A joystick's lead comes out of the end of a hand grip, and a tug on it must not reach the plug inside. This part closes that end and holds the lead.
- Seat: a round recess, 26.6 mm across and 2.8 mm deep. Its centre is the datum.
- Lead: 2.4 mm thick. It leaves a 10 mm hole centred 4 mm above the datum, then lies in a groove in the recess floor, 2.8 mm wide and 2 mm deep, out to the rim.
- Pilot holes in the floor: 1.9 mm across, 6.5 mm deep, 5 mm above the datum and 8 mm to either side.
- The edge of the wearer's hand rests beside it. Room temperature; no motor nearby.
- Five are needed each year.

The groove is 2 mm deep and the lead 2.4 mm thick, so a flat face pressed on the recess floor squeezes the lead by 0.4 mm. No separate clamp is needed.

The cap is a plain disc, 26 mm across and 2.8 mm thick, which brings it flush with the grip's end. It is printed solid in PLA, which is enough away from the motors. The clamping face lies on the printer's bed and comes out flat.

Two 2.4 mm holes take 2.2 mm tapping screws. Their heads are 1.8 mm high and sit flush in 4.6 mm counterbores, 1.8 mm deep; in counterbores of 1.4 mm they would stand 0.4 mm proud, beside the wearer's hand. That leaves 1 mm of plastic under each head and puts 5.5 mm of screw in the 6.5 mm pilot holes. Both rims have a 0.5 mm chamfer, for easy entry and for the hand.

CAD program (build123d, mm):

```python
"""Cord cap. Closes the grip's end and clamps the joystick's lead in the groove of the recess floor.

The origin is the recess's centre, on its floor; x points up and z out of the grip.
"""

from build123d import *

LEAD_IN = 0.5
BOARD_HOLE = 2.4
CORD_CAP_D = 26
CORD_CAP_T = 2.8
CORD_CAP_SEAT = 1  # plastic under the screws' heads, which are 1.8 high and end flush
CORD_CAP_SCREWS = [(5, s * 8) for s in (1, -1)]
UP = (Align.CENTER, Align.CENTER, Align.MIN)

with BuildPart() as cap:
    Cylinder(CORD_CAP_D / 2, CORD_CAP_T, align=UP)
    chamfer(cap.edges().filter_by(GeomType.CIRCLE), LEAD_IN)
    with Locations(*[(*spot, CORD_CAP_T) for spot in CORD_CAP_SCREWS]):
        CounterBoreHole(BOARD_HOLE / 2, 2.3, CORD_CAP_T - CORD_CAP_SEAT)

result = cap.part
```
